- Takes 1.5 W from the top of a pluggable module into air at 1.5 m/s, which may come from the front or the side; the module's case may run 40 K over the air.
- Datum: centre of a window in the cage's roof, on the roof's top face; mm, front is -y.
- Window 9.7 x 28.3 in a 0.25 roof. The sink rests on its rim when the port is empty.
- The module slides in from the front, its top 0.65 ±0.15 below the datum, and must raise the sink 0.2 to 0.5.
- Four spring tongues, 2 wide at x ±3.1, press at y ±14.2; their tips reach in to y ±13.5. Their free crests stand 0.85 up and should be raised 0.15. Together they give 5 to 9 N.
- The spring's frame surrounds a space 12.1 wide, its underside 1.77 up.
- A tab 3 wide stands at y -18.2.
- Top at most 5.6 up, unlifted.
- 200,000 a year.

Contact must be dry and flat, because the module slides under it at every swap. A boss 9.4 x 28 mm drops through the window with 0.15 mm of play all round. It hangs 1.0 mm down, so a nominal module raises it 0.35 mm. A ramp 2 mm long, starting level with the roof's inner face, lets the module's edge in.

Air may come from the side, so I use pins rather than fins: fifty, 1.3 mm square, in five columns. They bring the upper surface to about 983 mm². At an assumed 60 W/m²K, 1.5 W needs 25 K; a flat plate would need 59 K.

The ends are cut down to ledges 1 mm high and 4.85 mm long. They raise the tongues by the 0.15 mm asked, and pass under the spring's frame when lifted.

Aluminium 6063 is extruded with five fins and the boss, sawn, then cross-cut 1.5 mm wide. The boss is milled flat, and the part is black anodised.

CAD program (FreeCAD, mm):

```python
"""Heat sink. Origin: the middle of the underside, which lies on the roof."""

import FreeCAD as App
import Part
from FreeCAD import Vector

T = 0.25
BAY_H = 8.95
MODULE_H = 8.55
SINK_L = 36.2
SINK_H = 3.9
PIN, COLUMNS, ROWS, PITCH_X, PITCH_Y = 1.3, 5, 10, 2.6, 2.8
SINK_W, FIELD_L = (COLUMNS - 1) * PITCH_X + PIN, (ROWS - 1) * PITCH_Y + PIN
LEDGE, GROOVE_FLOOR, CROSS_FLOOR = 1, 2, 1.8  # heights over the underside
LIFT = 0.35
BOSS_W, BOSS_L, BOSS_H = 9.4, 28, T + BAY_H - MODULE_H + LIFT
RAMP_L = 2
RAMP_H = BOSS_H - T


def sink_profile(stock=0):
    """Section of the extrusion, in x and z; stock is left on the boss for skimming."""
    pins = []
    for i in reversed(range(COLUMNS)):
        x = (i - (COLUMNS - 1) / 2) * PITCH_X
        pins += [
            (x + PIN / 2, GROOVE_FLOOR),
            (x + PIN / 2, SINK_H),
            (x - PIN / 2, SINK_H),
            (x - PIN / 2, GROOVE_FLOOR),
        ]
    outline = [
        (-SINK_W / 2, 0),
        (-BOSS_W / 2, 0),
        (-BOSS_W / 2, -(BOSS_H + stock)),
        (BOSS_W / 2, -(BOSS_H + stock)),
        (BOSS_W / 2, 0),
        (SINK_W / 2, 0),
    ]
    outline += pins[1:-1]  # the outer pins stand flush with the sides
    outline.append(outline[0])
    return Part.Face(Part.makePolygon([Vector(x, -SINK_L / 2, z) for x, z in outline]))


def cutter(y, z, length, height):
    """Box across the whole width, from y and z upwards."""
    return Part.makeBox(2 * SINK_W, length, height, Vector(-SINK_W, y, z))


sink = sink_profile().extrude(Vector(0, SINK_L, 0))

# Cross cuts and ledges
cross_cuts = [
    cutter(-FIELD_L / 2 + PIN + i * PITCH_Y, CROSS_FLOOR, PITCH_Y - PIN, SINK_H)
    for i in range(ROWS - 1)
]
ledges = [cutter(y, LEDGE, SINK_L, SINK_H) for y in (-FIELD_L / 2 - SINK_L, FIELD_L / 2)]

# Ends of the boss, and the ramp that the module meets
boss_ends = [cutter(y, -BOSS_H, SINK_L, BOSS_H) for y in (-BOSS_L / 2 - SINK_L, BOSS_L / 2)]
corner = Vector(-SINK_W, -BOSS_L / 2, -BOSS_H)
ramp = Part.Face(
    Part.makePolygon(
        [corner, corner + Vector(0, RAMP_L, 0), corner + Vector(0, 0, RAMP_H), corner]
    )
).extrude(Vector(2 * SINK_W, 0, 0))

result = sink.cut(cross_cuts).cut(ledges).cut(boss_ends).cut(ramp).removeSplitter()
Part.show(result)
```
